A rising lamp mast wears a rolled aluminium tube as its cover, and this part centres the tube's lower end when it is lowered over the mast from above; the tube is fixed at its top, so only side pushes arrive here. From the mast's axis and the top face of its foot plate, the tube has an inside radius of 84.5 mm, is slightly out of round and carries an upright weld at the back; the plate has M4 threads at a radius of 75 mm, at the front and 120° to each side, and lamp reflectors begin 15 mm up. The place is reached by peroxide mist, and 200 masts are built a year.

The tube comes down blind over a long mast, so the ring must catch it and then hold it closely. It stands 10 mm high. Its lower half has a radius of 84 mm, which leaves 0.5 mm of play for a rolled tube, and its upper half tapers to 82 mm, so a tube that arrives 2 mm off centre still finds its way.

The ring covers only 340°. The 20° gap at the back, 29 mm wide, gives the weld room.

Three pads, 12 x 14 mm and 4 mm thick, reach inward to the foot's threads with 4.5 mm holes. The ring is printed in ASA standing on these pads and its foot; the taper leans inward, so nothing needs support. At 200 a year and with so little load, a tool or a turned metal ring has no advantage.

CAD program (CadQuery, mm):

```python
"""Neck ring. A tapered spigot that centres the neck cover on the mast foot; it is open behind the cover's weld."""

import cadquery as cq

NECK_R = 86
NECK_T = 1.5
NECK_LAMP_AZ = (0, 120, 240)
NECK_SEAT_R = NECK_R - NECK_T - 0.5
NECK_RING, NECK_RING_ARC, NECK_RING_SCREW_R = (4, 10), 340, 75
CLEAR = {3: 3.4, 4: 4.5, 5: 5.5, 6: 6.6, 8: 9}  # ISO 273 medium


def at_screws():
    """The ring's screw places on the XY plane, each with its x outward; azimuth 0 is at -y."""
    return cq.Workplane("XY").polarArray(
        NECK_RING_SCREW_R, NECK_LAMP_AZ[0] - 90, 360, len(NECK_LAMP_AZ)
    )


r, (t, high) = NECK_SEAT_R, NECK_RING

ring = (
    cq.Workplane("XZ")
    .polyline([(r - t, 0), (r, 0), (r, high / 2), (r - t / 2, high), (r - t, high)])
    .close()
    .revolve(NECK_RING_ARC, (0, 0, 0), (0, 1, 0))
    .rotate((0, 0, 0), (0, 0, 1), -90 - NECK_RING_ARC / 2)
)
pads = at_screws().rect(14, 12).extrude(t).edges("|Z").fillet(2)
screw_holes = at_screws().circle(CLEAR[4] / 2).extrude(t)

result = ring.union(pads).cut(screw_holes)
```
